A fingertip sets the motor's speed by this knob, and pushes it to confirm.

It sits on a rotary encoder's shaft, 6 mm across with a flat at 4.5 mm. The shaft ends 2.2 mm in front of a fixed panel and passes through a 10 mm hole in it. Detents take 10 mN m to turn; a push moves the shaft 0.5 mm at 4 N.

In front of the panel lies a door with a 24.3 mm opening round the knob. The door's face is 4.7 mm before the panel, and the knob may stand at most 1 mm proud of it, because the cabinet is shallow. The door swings away while the knob stays.

It is pushed on by hand at assembly, without glue or screw, and must not rattle. Cabinet air reaches 50 °C. Volume: 20,000 a year.

With hardly any rim to hold, the knob has to be turned from its face. It is 23.4 mm across, 0.45 mm clear of the door all round, and stands 0.2 mm proud. Eight grooves and sixteen dimples lie about 9 mm from the axis, round a shallow dish; there 10 mN m takes only 1.1 N of the fingertip.

A 9 mm hub reaches 1 mm into the panel's hole and holds a socket 3.2 mm deep. The socket is 0.1 mm larger than the shaft all round, and seven small ribs in it bite 0.1 mm. They are crushed as the knob is pressed on, so it sits tight in spite of tolerances, while the flat carries the torque.

The skirt ends 1 mm before the panel. A push of 0.5 mm leaves another 0.5.

Moulded PC-ABS gives all this in one shot. Behind the face it is hollow, with a 1.5 mm skirt, to avoid a thick lump that would sink.

The model, in FreeCAD:

```python
"""Dial."""

import FreeCAD as App
import Part
from FreeCAD import Vector

SEAM = 0.5
CLOSE = 0.1
PLAY = 0.2
SMALL_R = 0.5
DOOR_BACK = 2.7
DOOR_FACE = 4.7
DIAL_D = 23.4
DIAL_DISH = 13.5
DIAL_HUB = 9
DIAL_PUSH = 0.5
DIAL_DIP, DIAL_BEVEL, GROOVES, GROOVE, GROOVE_DEEP, DIMPLE, DIMPLE_R = 0.9, 0.5, 8, (4, 0.9), 0.35, 1.1, 9.1
DIAL_SKIRT, DIAL_WALL, DIAL_SOCKET = DIAL_PUSH + SEAM, 1.5, 3.2
TAPER = 0.1
SHAFT_D = 6
SHAFT_FLAT = 4.5
SHAFT_TOP = 2.2
CRUSH_RIB, CRUSH, CRUSH_TURNS, CRUSH_SPAN = 0.8, 0.2, (0, 180, 225, 270, 315), 3.4
ORIGIN, UP = Vector(0, 0, 0), Vector(0, 0, 1)


def shaft_socket():
    """Room for the encoder's shaft, 6 across with a flat at 4.5; seven ribs are crushed as it goes in."""
    inset = (CRUSH_RIB - CRUSH) / 2
    z = SHAFT_TOP - DIAL_SOCKET
    room = Part.makeCylinder(SHAFT_D / 2 + CLOSE, DIAL_SOCKET, Vector(0, 0, z))
    flat = Part.makeBox(SHAFT_D + 1, SHAFT_D, DIAL_SOCKET,
                        Vector(-(SHAFT_D + 1) / 2, SHAFT_FLAT + CLOSE - SHAFT_D / 2, z))
    rib = Part.makeCylinder(CRUSH_RIB / 2, DIAL_SOCKET, Vector(SHAFT_D / 2 + inset, 0, z))
    ribs = [rib.rotated(ORIGIN, UP, turn) for turn in CRUSH_TURNS]
    for x in (-CRUSH_SPAN / 2, CRUSH_SPAN / 2):
        ribs.append(Part.makeCylinder(CRUSH_RIB / 2, DIAL_SOCKET, Vector(x, SHAFT_FLAT - SHAFT_D / 2 + inset, z)))
    return room.cut(flat).cut(ribs)


def groove(middle, z):
    """A slot along x, cut down from z."""
    length, width = GROOVE
    r = width / 2
    x1, x2 = middle - length / 2 + r, middle + length / 2 - r
    a, b, c, d = Vector(x1, -r, z), Vector(x2, -r, z), Vector(x2, r, z), Vector(x1, r, z)
    outline = Part.Wire([
        Part.LineSegment(a, b).toShape(),
        Part.Arc(b, Vector(x2 + r, 0, z), c).toShape(),
        Part.LineSegment(c, d).toShape(),
        Part.Arc(d, Vector(x1 - r, 0, z), a).toShape(),
    ])
    return Part.Face(outline).extrude(Vector(0, 0, -GROOVE_DEEP))


radius, hub, skirt, top, foot = DIAL_D / 2, DIAL_HUB / 2, DIAL_SKIRT, DOOR_FACE + PLAY, SHAFT_TOP - DIAL_SOCKET
side = [(0, top), (0, foot), (hub - TAPER, foot), (hub, DOOR_BACK), (radius - DIAL_WALL - TAPER, DOOR_BACK), (radius - DIAL_WALL, skirt),
        (radius, skirt), (radius - TAPER, top - DIAL_BEVEL), (radius - TAPER - DIAL_BEVEL, top), (0, top)]
profile = Part.Face(Part.makePolygon([Vector(x, 0, z) for x, z in side]))
part = profile.revolve(ORIGIN, UP, 360)
corners = [e for e in part.Edges
           if isinstance(e.Curve, Part.Circle) and abs(e.CenterOfMass.z - DOOR_BACK) < PLAY / 2]
part = part.makeFillet(SMALL_R, corners)

# dish: a ball that dips DIAL_DIP into the top, DIAL_DISH across
ball_r = ((DIAL_DISH / 2) ** 2 + DIAL_DIP ** 2) / (2 * DIAL_DIP)
part = part.cut(Part.makeSphere(ball_r, Vector(0, 0, top - DIAL_DIP + ball_r)))
part = part.cut(shaft_socket())

# grip: grooves with two dimples between each pair
slot = groove((radius + DIAL_DISH / 2) / 2, top)
dimple = Part.makeCylinder(DIMPLE / 2, GROOVE_DEEP, Vector(DIMPLE_R, 0, top - GROOVE_DEEP))
grip = []
for i in range(GROOVES):
    turn = 360 * i / GROOVES
    grip.append(slot.rotated(ORIGIN, UP, turn))
    for third in (1, 2):
        grip.append(dimple.rotated(ORIGIN, UP, turn + 120 * third / GROOVES))

result = part.cut(grip).removeSplitter()
Part.show(result)
```
